A drum motor's aluminium casing is joined to its standing stainless cable shaft by this part, which also carries the rotor's rear bearing. From the rotor-side face A, the casing (90 mm bore, 100 outside) reaches to 20 mm with four M5 countersunk screws at 10 mm, 45 degrees and every 90 from there; the bearing, 17 x 40 x 12 mm, sits from 2 to 14 mm with a 1.9 mm wave spring behind it; and the shaft comes in from the other side with its shoulder at 64 mm, a 30.04 mm land to 42 and a 28.04 mm land to 20, keyed at 0 degrees by 8 x 7 x 20 mm. Five motor leads in a sleeve no thicker than 4.5 mm must pass through and an M4 earth screw must be reachable from the shaft side; the joint takes 127 Nm of bending and 59 Nm of torque in hot oil. The part is made 1,500 times a year.

I use 6061-T6 so that the flange grows with an aluminium casing and the drive stays light. The spigot is 90.09 mm by 20 mm long, a 0.09 mm shrink fit, and four tapped holes 14.5 mm deep give the radial screws long threads in soft metal. A 100 mm collar stops the casing.

The 56 mm hub grips 44 mm of shaft. Bending presses its ends with about 6 x 127,000 / (30 x 44²) = 13 MPa. At 80 K of warming the hub gains 0.016 mm on a stainless shaft, so 0.024 mm of the 0.04 mm press is left. The key's flank sees about 77 MPa from starting torque. Its way is broached right through.

The bearing seat is 40.02 mm, so the ring can slide under its spring. An 8.5 mm lead hole at radius 34.5 clears the hub and is countersunk at both mouths to spare the sleeve. The earth thread is on the outer face, where a driver reaches it. Turned from bar, then broached, drilled and tapped.

CAD program (CadQuery, mm):

```python
"""Rear flange."""

import math
import cadquery as cq

HOUSING_IN = 36
ROTOR_BEARING = (17, 40, 12)
SUN_BEARING = (15, 32, 9)
SHAFT_D = 30
PILOT_D = 28
BIG_KEY = (8, 7, 20, 4, 3.3)
SHRINK = 0.09
G6 = 0.02
CELL = 13
PIN_OUT = 4
DRIVE_D = 100
FIXED_CARRIER_L = 25
GEAR_COVER_WEB = 3
CARRIER_L = 21
STATOR_D = 90
STACK = 80
HEAD_L = 22
SPIGOT_L = 20
WAVE_H = 1.9
FRONT_COLLAR = 21
REAR_COLLAR = 24
REAR_HUB_D = 56
REAR_L = 64
REAR_SEAT, LEAD_HOLE_D, LEAD_SINK, LEAD_HOLE_R = 44, 8.5, 11, 34.5
REAR_EARTH_R, REAR_EARTH_ANGLE = 37, 15  # on the flange's outer face, where a driver reaches it
CASING_SCREWS = 4
FIXED_CARRIER_AT = HOUSING_IN + 5
STAGE_2_AT = FIXED_CARRIER_AT + FIXED_CARRIER_L
GEAR_COVER_AT = STAGE_2_AT + CELL
SUN_BEARING_AT = GEAR_COVER_AT + GEAR_COVER_WEB
CARRIER_AT = SUN_BEARING_AT + SUN_BEARING[2]
STAGE_1_AT = CARRIER_AT + CARRIER_L
FRONT_AT = STAGE_1_AT + CELL + PIN_OUT + 2
CASING_AT = FRONT_AT + FRONT_COLLAR
STACK_AT = CASING_AT + SPIGOT_L + 4 + HEAD_L
REAR_AT = STACK_AT + STACK + HEAD_L + 10
REAR_BEARING_AT = REAR_AT + 2


def turned(points):
    """A round piece about Z, from the corners (diameter, z) of its half section."""
    return cq.Workplane("XZ").polyline([(d / 2, z) for d, z in points]).close().revolve(360, (0, 0), (0, 1))


def rims(*corners):
    """Picks the round edges at the corners (diameter, z)."""
    return lambda e: e.geomType() == "CIRCLE" and any(
        abs(2 * e.radius() - d) < 0.01 and abs(e.Center().z - z) < 0.01 for d, z in corners
    )


def polar(r, angle):
    return r * math.cos(math.radians(angle)), r * math.sin(math.radians(angle))


def spaced(count, first=0):
    return [first + 360 * i / count for i in range(count)]


def hub_keyway(bore, key, length):
    return cq.Workplane("XY").box(bore / 2 + key[4], key[0], length, centered=(False, True, False))


def blind(d, depth, drill, drilled):
    """A tapped hole under z = 0: the thread, the drilled hole below it, and the drill's point."""
    return turned([(0, 0), (d, 0), (d, -depth), (drill, -depth), (drill, -drilled), (0, -drilled - 0.18 * drill)])


M5_RADIAL = (5, 14.5, 4.2, 17)
M4_REAR = (4, 10.5, 3.3, 13)
CASING_ANGLES = spaced(CASING_SCREWS, 45)
WAVE_AT = REAR_BEARING_AT + ROTOR_BEARING[2]
REAR_FLOOR, REAR_STEP, FLOATING_SEAT = WAVE_AT + WAVE_H - REAR_AT, REAR_L - REAR_SEAT / 2 - 0.5, ROTOR_BEARING[1] + G6
REAR_FLANGE = [(FLOATING_SEAT, 0), (STATOR_D + SHRINK, 0), (STATOR_D + SHRINK, SPIGOT_L), (DRIVE_D, SPIGOT_L), (DRIVE_D, REAR_COLLAR),
               (REAR_HUB_D, REAR_COLLAR), (REAR_HUB_D, REAR_L), (SHAFT_D, REAR_L), (SHAFT_D, REAR_STEP), (PILOT_D, REAR_STEP),
               (PILOT_D, REAR_FLOOR), (FLOATING_SEAT, REAR_FLOOR)]

flange = (
    turned(REAR_FLANGE)
    .edges().filter(rims((REAR_HUB_D, REAR_COLLAR))).fillet(1)
    .edges().filter(rims((REAR_HUB_D, REAR_L))).chamfer(1)
    .edges().filter(rims((DRIVE_D, SPIGOT_L))).chamfer(0.3)
    .edges().filter(rims((FLOATING_SEAT, 0), (STATOR_D + SHRINK, 0), (DRIVE_D, REAR_COLLAR), (SHAFT_D, REAR_L))).chamfer(0.5)
    .cut(hub_keyway(SHAFT_D, BIG_KEY, REAR_L))
)

# lead hole, countersunk at 90 degrees on both faces
sink = (LEAD_SINK - LEAD_HOLE_D) / 2
lead_hole = turned([(0, 0), (LEAD_SINK, 0), (LEAD_HOLE_D, sink), (LEAD_HOLE_D, REAR_COLLAR - sink),
                    (LEAD_SINK, REAR_COLLAR), (0, REAR_COLLAR)])
flange = flange.cut(lead_hole.translate((0, LEAD_HOLE_R, 0)))

flange = flange.cut(blind(*M4_REAR).translate((*polar(REAR_EARTH_R, REAR_EARTH_ANGLE), REAR_COLLAR)))

casing_hole = (
    blind(*M5_RADIAL)
    .rotate((0, 0, 0), (0, 1, 0), 90)
    .translate(((STATOR_D + SHRINK) / 2, 0, SPIGOT_L / 2))
)
for a in CASING_ANGLES:
    flange = flange.cut(casing_hole.rotate((0, 0, 0), (0, 0, 1), a))

result = flange
```
